The frame is the fixed half of ear tag pliers: upper handle, lower jaw and the support of a sliding pin. Datum: pivot axis; x forward, y up, z from the middle plane; mm.

- Pivot sleeve, 14.04, pressed in; its flange bears at z = −10. The lever's cheek, radius 24, lies above z = 0.3 and swings 29.5° between stops on the frame, which the lever meets at 81.5° and 261.5° when open and at 156.75° when shut.
- Pin line: through (63.9, −23.3), leaning 20° forward. The pin's holder, 9.54 and pressed in from below, has an 11 flange seated 57.5 up that line.
- Female tag's seat: square to the line, 3.5 below that point. Its insert is 14.9 wide and 7 deep, with a 3.2 × 5 stem at its back, 3.5 below the seat; tags leave forward.
- Tag clip: 2 mm rivet at (43, −18.7), ears 14 apart; spring, 4 inside, at (32.4, −14.1).
- Handle spring, 8.4 inside, at (−28.9, 26.6).
- Lock stem, 4, with a neck 3.2 across and 1.2 long: radius 20 at 202.5° when shut.
- Loads: 400 N on the tag's face, 250 N at the handle's tip, 24 N on the holder.
- Wet, dirty use; 20,000 a year.

Pivot, pin line and tag face must keep their places to tenths, so they belong in one piece. At 20,000 a year that is a pressure die casting in A380, painted, parted in the middle plane with 1.5° of draft outside. The bores are machined afterwards.

The 400 N goes into the lower jaw and never into the arm. The arm carries only the holder's 24 N and side forces, so it is an I-section 12 mm high and 12 mm wide with a 3 mm web. The head leaves 2.25 mm of wall beside the 9.5 mm bore, and supports the holder over 26 mm.

The jaw ends in an open fork 15 mm wide, so the joined tag can leave forward. The handle is a channel 11 mm wide, whose back thickens from 3.5 to 5 mm toward the hub, where it is bent hardest. A 6 mm peg centres its spring. For the lock, a 4.6 mm hole opens into a 5.5 mm one, and the lip between them catches the stem's neck.

The model, in FreeCAD:

```python
"""Frame."""

import FreeCAD as App
import Part
from FreeCAD import Vector
from math import acos, atan2, copysign, cos, degrees, radians, sin, sqrt, tan

HALF, WALL = 10, 3.5  # half the body's thickness, and its walls
DRAFT, CORE_DRAFT, EDGE, CORNER, FLOOR_R = 1.5, 4, 1, 1.5, 0.8
HUB_R, LAP_R, LAP_GAP, THROAT_R = 24, 24.6, 0.3, 5
MIDLINE, SWING = -8.5, 29.5  # the handles mirror each other about the midline
OPEN_STOP, SHUT_STOP = 270 + MIDLINE, 180 + MIDLINE + SWING / 2
CORE_FROM, CORE_TO, RIB, RIBS, LOCK_BOSS = 10.5, 21, 3, 6, 7.6  # ribbed pockets inside the cheeks
LOBE_AT = 9
LOBE_R = 14.5
FRAME_LOBES = (121, 301)
ROOT_CORE = (-21.8, -20.8)
CORE_D = 6.5
MARK_D, WEB_MARK_D, MARK_DEPTH = 8, 2.5, 0.3  # ejector lands
GRIP = [(-40, -26.5, -9.5, HALF, EDGE), (-55, -26.5, -10.5, 10, 2), (-70, -26.6, -12, 10, 3), (-85, -26.8, -13.6, 9.8, 4),
        (-100, -27.2, -15.2, 9.5, 4.5), (-115, -28, -17.2, 9.2, 4.5), (-130, -30, -20.8, 8.9, 4.5), (-142, -33, -25, 8.6, 4),
        (-152, -36.7, -30, 8, 3.5), (-158, -39, -34, 6.5, 2.5), (-161.5, -39.7, -36.5, 4.5, 1.5), (-163, -39.3, -38, 2, 0.5)]
ROOT_X, BACK, INNER = GRIP[0][:3]
STOP_R, STOP_FOOT, ROOT_R = 28, -29.5, 6  # each handle blends into its shut stop, where it is bent hardest
CHANNEL_W, CHANNEL_FROM, CHANNEL_TO, CHANNEL_DEEP, SLIDE_DRAFT = 11, 28.5, 142, 27, 3  # the handles are open toward each other
ROOT_WALL, TAPER_L = 5, 45  # their backs thicken toward the hub
SPRING_AT = 32.5
PEG_D, PEG_H, RIB_R = 6, 5, 1.2  # pegs of the handle spring, on ribs that blend into floor and walls
LEAN, PIN_U = 20, 68  # in the pin's own directions, u runs out along the lower jaw and s runs up the pin
HEAD_W, HEAD_S, HEAD_H, HEAD_HALF = 14, 57.5, 26, 9
ARM_BEND, ARM_R, ARM_H, ARM_SLOPE, ARM_ROOT, ARM_L, ARM_HALF, FLANGE = (7, 29), 11, 12, 3, 163, 78, 6, 3
SEAT_S, JAW_U, JAW_TOP, JAW_SLOPE = -3.5, 75.5, -17.5, 10.5
SEAT_W, SEAT_DRAFT = 15, 2  # the jaw's end is a fork, so that a tag's boss, cap and point hang free and leave forward
JAW_POCKET = (20, 57, 12, -10)  # under the lower jaw: from u, to u, width, s of its roof
BOSS_X, BOSS_D, BOSS_H, LUG_R, LUG_HALF, SCALLOP_D = 30, 12.5, 2.8, 3, 6.5, 11
FRAME_MARK, WEB_MARKS = (35, -25), [(-3.7, 33), (26, 41), (74, 43.5)]
JAW_HEEL = 27.2
JAW_RISE = 3
TUBE_SEAT = 9.5
STEM_D = 3
STEM_L = 5
STEM_DROP = 3.5
CLIP_AT = (43, -18.7)
CLIP_TILT = 36
CLIP_T = 1
EAR_DROP = 7.3
RIVET_D = 2
TAIL_KNEE = 6
TAIL_BEND = 26
TAB_AT = 9
CLIP_PEG_D = 3.4
CLIP_PEG_H = 1.5
PIVOT_D = 14
LOCK_R = 20
LOCK_ANGLE = 232
LOCK_HOLE = 4.6
LOCK_LIP = 1.2
LOCK_ROOM = 5.5
FITTED = {"Handle spring": 44, "Clip spring": 6}


def pos(*point):
    return App.Placement(Vector(*point), App.Rotation())


def rot(x, y, z):
    turn = App.Rotation(Vector(1, 0, 0), x) * App.Rotation(Vector(0, 1, 0), y) * App.Rotation(Vector(0, 0, 1), z)
    return App.Placement(Vector(0, 0, 0), turn)


UPRIGHT, OVER = rot(-90, 0, 0), rot(180, 0, 0)
MID = rot(0, 0, MIDLINE)
FLIP = MID * OVER * rot(0, 0, -MIDLINE)  # turns the lower handle into the upper one
DRAW = rot(0, 0, JAW_RISE) * UPRIGHT  # the lever's slides draw along its z; flipped, that is the way of the pin
PIN = rot(0, 0, -LEAN) * pos(PIN_U, 0) * UPRIGHT
SEAT = PIN * pos(0, 0, SEAT_S)
STEM = pos(-SEAT_W / 2, 0, -STEM_DROP) * rot(0, 90, 0)
CLIP = pos(*CLIP_AT) * rot(0, 0, -CLIP_TILT) * pos(0, EAR_DROP) * UPRIGHT
TAIL = pos(-TAIL_KNEE, 0, 0) * rot(0, -TAIL_BEND, 0)
CLIP_SEAT = CLIP * TAIL * pos(-TAB_AT, 0, -CLIP_T / 2 - FITTED["Clip spring"])
HANDLE_SEAT = MID * pos(-SPRING_AT, -FITTED["Handle spring"] / 2) * UPRIGHT
LOCK = rot(0, 0, LOCK_ANGLE) * pos(LOCK_R, 0)
LOCK_SHUT = rot(0, 0, -SWING) * LOCK


def polar(r, angle):
    return Vector(r * cos(radians(angle)), r * sin(radians(angle)), 0)


def at(place, *point):
    return place.multVec(Vector(*point))


def placed(part, place):
    moved = part.copy()
    moved.Placement = place * part.Placement
    return moved


def mirrored(part):
    return part.mirror(Vector(0, 0, 0), Vector(0, 0, 1))


def meet(p, p_angle, q, q_angle):
    """Where two lines of the side view cross."""
    a, b = polar(1, p_angle), polar(1, q_angle)
    return p + a * ((q - p).cross(b).z / a.cross(b).z)


def on_hub(point):
    """The point of the hub's rim that lies toward the given one."""
    return point * (HUB_R / point.Length)


def inside(side, point):
    """How far inside a side of an outline a point lies, and the way inward."""
    start, end, *centre = side
    if not centre:
        inward = Vector(start.y - end.y, end.x - start.x, 0).normalize()
        return (point - start).dot(inward), inward
    a, b, out = start - centre[0], end - centre[0], point - centre[0]
    turn = copysign(1, a.cross(b).z)
    return turn * (a.Length - out.Length), out * (-turn / out.Length)


def onto(side, point, inset):
    """The nearest point on a side that is set in."""
    depth, inward = inside(side, point)
    return point - inward * (depth - inset)


def ring(outline, inset=0):
    """The wire of an outline, set in by a distance.

    The outline lists its corners counterclockwise, each as its point, its radius
    and, if an arc follows, the centre of that arc.
    """
    sides = [(here[0], there[0], *here[2:]) for here, there in zip(outline, outline[1:] + outline[:1])]
    bends = []
    for i, (point, radius, *_) in enumerate(outline):
        before, after = sides[i - 1], sides[i]
        turn = inside(before, point)[1].cross(inside(after, point)[1]).z
        depth = copysign(radius, turn) if radius else inset
        middle = point
        for _ in range(12):  # Newton's steps to the middle of the rounding
            (p, a), (q, b) = inside(before, middle), inside(after, middle)
            p, q = depth - p, depth - q
            middle = middle + Vector(p * b.y - q * a.y, q * a.x - p * b.x, 0) * (1 / a.cross(b).z)
        bends.append((middle, onto(before, middle, inset), onto(after, middle, inset)))
    edges = []
    for i, (middle, start, end) in enumerate(bends):
        if outline[i][1]:
            a, b = start - middle, end - middle
            edges.append(Part.Arc(start, middle + (a + b).normalize() * a.Length, end).toShape())
        following = bends[i + 1 - len(bends)][1]
        if len(sides[i]) > 2:
            edges.append(Part.Arc(end, onto(sides[i], (end + following) * 0.5, inset), following).toShape())
        else:
            edges.append(Part.LineSegment(end, following).toShape())
    return Part.Wire(edges)


def oblong(length, width, radius):
    x, y = length / 2, width / 2
    return [(Vector(-x, -y, 0), radius), (Vector(x, -y, 0), radius), (Vector(x, y, 0), radius), (Vector(-x, y, 0), radius)]


def topped(part, height, radius):
    """A part rounded at its top."""
    if not radius:
        return part
    return part.makeFillet(radius, [e for e in part.Edges if e.BoundBox.ZMin > height - 0.01])


def drafted(outline, height, angle, radius=0):
    """An outline drawn up with draft, and rounded at its top."""
    top = ring(outline, height * tan(radians(angle)))
    top.translate(Vector(0, 0, height))
    return topped(Part.makeLoft([ring(outline), top], True, True), height, radius)


def stud(d, height, angle, radius=0):
    """A disc drawn up with draft, and rounded at its top."""
    return topped(Part.makeCone(d / 2, d / 2 - height * tan(radians(angle)), height), height, radius)


def slab(half):
    """A half cast both ways from the parting plane."""
    return half.fuse(mirrored(half))


def sunk(place, part):
    """A pocket that goes down from a place."""
    return placed(mirrored(part), place)


def core(floor, length, width, radius, reach):
    """A slide's core: a rounded rectangle at its floor, which widens over its reach."""
    grow = reach * tan(radians(SLIDE_DRAFT))
    outline = oblong(length + 2 * grow, width + 2 * grow, radius + grow)
    return sunk(floor * pos(0, 0, reach), drafted(outline, reach, SLIDE_DRAFT, FLOOR_R))


def turned(profile):
    """A round piece from its (diameter, z) corners."""
    points = [Vector(d / 2, 0, z) for d, z in profile]
    return Part.Face(Part.makePolygon([*points, points[0]])).revolve(Vector(0, 0, 0), Vector(0, 0, 1), 360)


def drilled(d, depth):
    """A blind hole that goes down from the origin, with the drill's point."""
    return turned([(0, 1), (d, 1), (d, -depth), (0, -depth - 0.3 * d)])


def bore(d, place):
    """A hole that goes both ways from a place."""
    return placed(Part.makeCylinder(d / 2, 4 * HALF, Vector(0, 0, -2 * HALF)), place)


def grip():
    sections = []
    for x, back, inner, half, radius in GRIP:
        lean = half * tan(radians(DRAFT))
        fine = min(radius, EDGE)
        section = [
            (Vector(back, 0, 0), 0),
            (Vector(back + lean, -half, 0), radius),
            (Vector(inner - lean, -half, 0), fine),
            (Vector(inner, 0, 0), 0),
            (Vector(inner - lean, half, 0), fine),
            (Vector(back + lean, half, 0), radius),
        ]
        sections.append(placed(ring(section), pos(x, 0, 0) * rot(90, 90, 0)))
    return Part.makeLoft(sections, True, False, False, 8)


def channel():
    """The hollow of the lower handle, round its spring's rib and peg."""
    taper = (ROOT_WALL - WALL) / TAPER_L
    floor = [(-HUB_R, BACK + ROOT_WALL), *[(x, back + max(WALL, ROOT_WALL - taper * (ROOT_X - x))) for x, back, *_ in GRIP[:9]]]
    floor = [Vector(x, y, -HALF) for x, y in floor]
    spline = Part.BSplineCurve()
    spline.interpolate(floor)
    below = Part.makePolygon([floor[-1], Vector(floor[-1].x, -90, -HALF), Vector(-HUB_R, -90, -HALF), floor[0]])
    wall = Part.Face(Part.Wire([spline.toShape(), *below.Edges])).extrude(Vector(0, 0, 2 * HALF))
    seat = at(HANDLE_SEAT, 0, 0, 0)
    peg = Part.makeCone((PEG_D + 1.6) / 2, PEG_D / 2, PEG_H + 10, Vector(0, 0, -10))
    part = (
        core(DRAW * pos(-(CHANNEL_FROM + CHANNEL_TO) / 2, 0, -CHANNEL_DEEP), CHANNEL_TO - CHANNEL_FROM, CHANNEL_W, 3, CHANNEL_DEEP)
        .cut(wall)
        .cut(sunk(HANDLE_SEAT * pos(0, 0, -10) * OVER, drafted(oblong(7.5, 3 * HALF, 0), 10, 15)))
        .cut(placed(peg, pos(seat) * DRAW))
    )
    edges = [e for f in part.Faces if isinstance(f.Surface, Part.SurfaceOfExtrusion) for e in f.Edges]
    for e in part.Edges:
        middle = e.CenterOfMass
        if middle.x > ROOT_X and BACK + ROOT_WALL + 1 < middle.y < seat.y - 1:
            edges.append(e)
    return part.makeFillet(RIB_R, edges)


def handled(jaw):
    """The lower handle, the hub and a jaw with the given corners, as one solid casting."""
    hub = Vector(0, 0, 0)
    foot = Vector(STOP_FOOT, INNER, 0)
    root = [polar(STOP_R, SHUT_STOP), foot, Vector(ROOT_X - 5, INNER, 0), Vector(ROOT_X - 5, BACK, 0),
            Vector(BACK / tan(radians(OPEN_STOP)), BACK, 0)]
    outline = [
        (on_hub(root[0]), 0.5),
        *[(p, ROOT_R if p is foot else CORNER) for p in root],
        (on_hub(root[-1]), 0.5, hub),
        (jaw[-1], THROAT_R),
        *[(p, CORNER) for p in jaw[-2::-1]],
        (on_hub(jaw[0]), 0.5, hub),
    ]
    beyond = Part.makeBox(20, 60, 4 * HALF, Vector(ROOT_X - 20, (BACK + INNER) / 2 - 30, -2 * HALF))
    return slab(drafted(outline, HALF, DRAFT, EDGE)).cut(beyond).fuse(grip())


def leaving(point, angle, centre, r):
    """Where a line from a point leaves a circle."""
    way = polar(1, angle)
    along = (centre - point).dot(way)
    off = (centre - point - way * along).Length
    return point + way * (along + sqrt(r ** 2 - off ** 2))


def rim_crossing(centre, r, side):
    """Where a circle crosses the rim of the pockets, on its far (1) or near (-1) side."""
    spread = acos((CORE_TO ** 2 + centre.Length ** 2 - r ** 2) / (2 * CORE_TO * centre.Length))
    return polar(CORE_TO, degrees(atan2(centre.y, centre.x) + side * spread))


def pocket_outlines(lock_angle):
    """The pockets between the ribs, counted from the rib that carries the lock's boss."""
    hub, boss = Vector(0, 0, 0), Vector(LOCK_R, 0, 0)
    rims = [(hub, CORE_TO), *[(polar(LOBE_AT, angle - lock_angle), LOBE_R) for angle in FRAME_LOBES]]
    boss_x = LOCK_R - sqrt((LOCK_BOSS / 2) ** 2 - (RIB / 2) ** 2)

    def rim(start, angle):
        ends = [(leaving(start, angle, centre, r), centre) for centre, r in rims]
        return max(ends, key=lambda end: end[0].Length)

    outlines = []
    for i in range(RIBS):
        a, b = 360 / RIBS * i, 360 / RIBS * (i + 1)
        first, last = polar(RIB / 2, a + 90), polar(RIB / 2, b - 90)
        (start, start_centre), (end, end_centre) = rim(first, a), rim(last, b)
        outline = [(leaving(first, a, hub, CORE_FROM), CORNER), (start, CORNER, start_centre)]
        if start_centre is not end_centre:
            outline.append((rim_crossing(start_centre, LOBE_R, 1), CORNER, end_centre))
        outline += [(end, CORNER), (leaving(last, b, hub, CORE_FROM), CORNER, hub)]
        if i == 0:
            outline[1:2] = [(Vector(boss_x, RIB / 2, 0), CORNER, boss), (rim_crossing(boss, LOCK_BOSS / 2, 1), CORNER, hub)]
        if i == RIBS - 1:
            outline[-2:-1] = [(rim_crossing(boss, LOCK_BOSS / 2, -1), CORNER, boss), (Vector(boss_x, -RIB / 2, 0), CORNER)]
        outlines.append(outline)
    return outlines


def frame_lap():
    """What lies free above a cheek: the room for the other cheek, and the pockets in this one."""
    lock_angle = LOCK_ANGLE - SWING
    face = rot(0, 0, lock_angle) * pos(0, 0, -LAP_GAP)
    room = sunk(pos(0, 0, HALF + 1 - LAP_GAP), stud(2 * LAP_R + 0.8, HALF + 1, 2, 0.5))
    depth = HALF - LAP_GAP - WALL
    return room.multiFuse([sunk(face, drafted(outline, depth, CORE_DRAFT, FLOOR_R)) for outline in pocket_outlines(lock_angle)])


def far_core(where):
    return sunk(pos(where) * pos(0, 0, -HALF) * OVER, stud(CORE_D, 2 * HALF - WALL, 2.5, CORNER))


def arm_band(width):
    """A band along the cranked middle line of the arm."""
    def edge(r):
        start = Vector(*ARM_BEND) + polar(r, ARM_ROOT) + polar(5, ARM_ROOT + 90)
        end = Vector(*ARM_BEND) + polar(r, 90 + ARM_SLOPE) + polar(ARM_L, ARM_SLOPE)
        return [start, meet(start, ARM_ROOT - 90, end, ARM_SLOPE), end]

    inner, outer = edge(ARM_R - width / 2), edge(ARM_R + width / 2)
    return [(inner[0], 0), (inner[1], ARM_R - width / 2), (inner[2], 0),
            (outer[2], 0), (outer[1], ARM_R + width / 2), (outer[0], 0)]


def arm_foot():
    """The blends where the arm's sides run into the back of the handle."""
    middle = at(FLIP, Vector(*ARM_BEND) + polar(ARM_R, ARM_ROOT)).x
    length, side = ARM_H - 2 * EDGE, ARM_HALF + EDGE - 0.05
    x, y = middle - length / 2, BACK + 0.2 - EDGE
    part = Part.makeBox(length, 2 * EDGE, 2 * side, Vector(x, y, -side))
    for z in (side, -side):
        part = part.cut(Part.makeCylinder(EDGE, length, Vector(x, y, z), Vector(1, 0, 0)))
    return placed(part, FLIP)


def tag_seat():
    """The slot through the end of the lower jaw, round behind the pin and widening toward the front."""
    r = SEAT_W / 2
    start = polar(r, 90 + SEAT_DRAFT)
    end = meet(start, SEAT_DRAFT, Vector(SEAT_W, 0, 0), 90)
    back = Vector(start.x, -start.y, 0)
    arc = Part.Arc(start, Vector(-r, 0, 0), back).toShape()
    front = Part.makePolygon([back, Vector(end.x, -end.y, 0), end, start])
    part = Part.Face(Part.Wire([arc, *front.Edges])).extrude(Vector(0, 0, -(SEAT_W + 1)))
    return placed(part, SEAT * pos(0, 0, 1))


def jaw_pocket(reach=20):
    """The hollow under the lower jaw; its roof follows the jaw's top and the hub."""
    start, end, width, roof = JAW_POCKET
    return (
        core(PIN * pos((start + end) / 2 - PIN_U, 0, roof) * OVER, end - start, width, 3, reach)
        .cut(Part.makeCylinder(LAP_R + WALL, 4 * HALF, Vector(0, 0, -2 * HALF)))
        .cut(Part.makeBox(200, 100, 4 * HALF, Vector(-100, JAW_TOP - WALL, -2 * HALF)))
    )


def frame_casting():
    heel, front = polar(JAW_HEEL, OPEN_STOP), at(PIN, JAW_U - PIN_U, 0, SEAT_S)
    jaw = [heel, meet(heel, -JAW_SLOPE, front, 90 - LEAN), front, meet(front, -LEAN, Vector(0, JAW_TOP, 0), 0),
           Vector(sqrt(HUB_R ** 2 - JAW_TOP ** 2), JAW_TOP, 0)]
    body, rise = placed(handled([at(FLIP, p) for p in jaw]), FLIP), BOSS_D / 2 * tan(radians(2))
    band = drafted(arm_band(ARM_H - 2 * FLANGE + 1.2), HALF - FLANGE / 2, CORE_DRAFT, FLOOR_R)
    groove = sunk(pos(0, 0, HALF), band).cut(body)
    head = slab(drafted(oblong(HEAD_W, HEAD_H, 2), HEAD_HALF, DRAFT, 1.5))
    boss = turned([(0, rise), (0, -6), (BOSS_D, -6), (BOSS_D, -0.8), (BOSS_D - 1.6, 0)])
    peg = turned([(0, -3), (6, -3), (6, 0), (CLIP_PEG_D, 0), (CLIP_PEG_D - 0.4, CLIP_PEG_H), (0, CLIP_PEG_H)])
    part = (
        body
        .fuse(slab(drafted(arm_band(ARM_H), ARM_HALF, DRAFT, 0.8)))
        .fuse(arm_foot())
        .cut(groove)
        .cut(mirrored(groove))
        .fuse(placed(head, PIN * pos(0, 0, HEAD_S + HEAD_H / 2) * rot(90, 0, 0)))
        .fuse(placed(boss, pos(BOSS_X, JAW_TOP + BOSS_H) * UPRIGHT))
        .fuse(placed(peg, CLIP_SEAT))
        .fuse(placed(slab(stud(2 * LUG_R, LUG_HALF, DRAFT, 0.3)), pos(*CLIP_AT)))
    )
    for side in (0, 180):
        part = part.cut(sunk(pos(*CLIP_AT) * rot(side, 0, 0) * pos(0, 0, HALF), stud(SCALLOP_D, HALF - LUG_HALF, CORE_DRAFT)))
    for hollow in (frame_lap(), placed(channel(), FLIP), jaw_pocket(), tag_seat(), far_core(at(FLIP, *ROOT_CORE))):
        part = part.cut(hollow)
    part = part.cut(sunk(pos(*FRAME_MARK, HALF), stud(MARK_D, MARK_DEPTH, 30)))
    for p in WEB_MARKS:
        part = part.cut(sunk(pos(*p, FLANGE / 2), stud(WEB_MARK_D, MARK_DEPTH, 30)))
    return part


result = (
    frame_casting()
    .cut(bore(PIVOT_D, pos(0, 0, 0)))
    .cut(bore(RIVET_D, pos(*CLIP_AT)))
    .cut(bore(LOCK_HOLE, LOCK_SHUT))
    .cut(bore(TUBE_SEAT, PIN * pos(0, 0, HEAD_S + HEAD_H / 2)))
    .cut(placed(drilled(STEM_D, STEM_L + 0.5), SEAT * STEM))
    .cut(placed(drilled(LOCK_ROOM, HALF - LAP_GAP - LOCK_LIP), LOCK_SHUT * pos(0, 0, -HALF) * OVER))
    .removeSplitter()
)
Part.show(result)
```
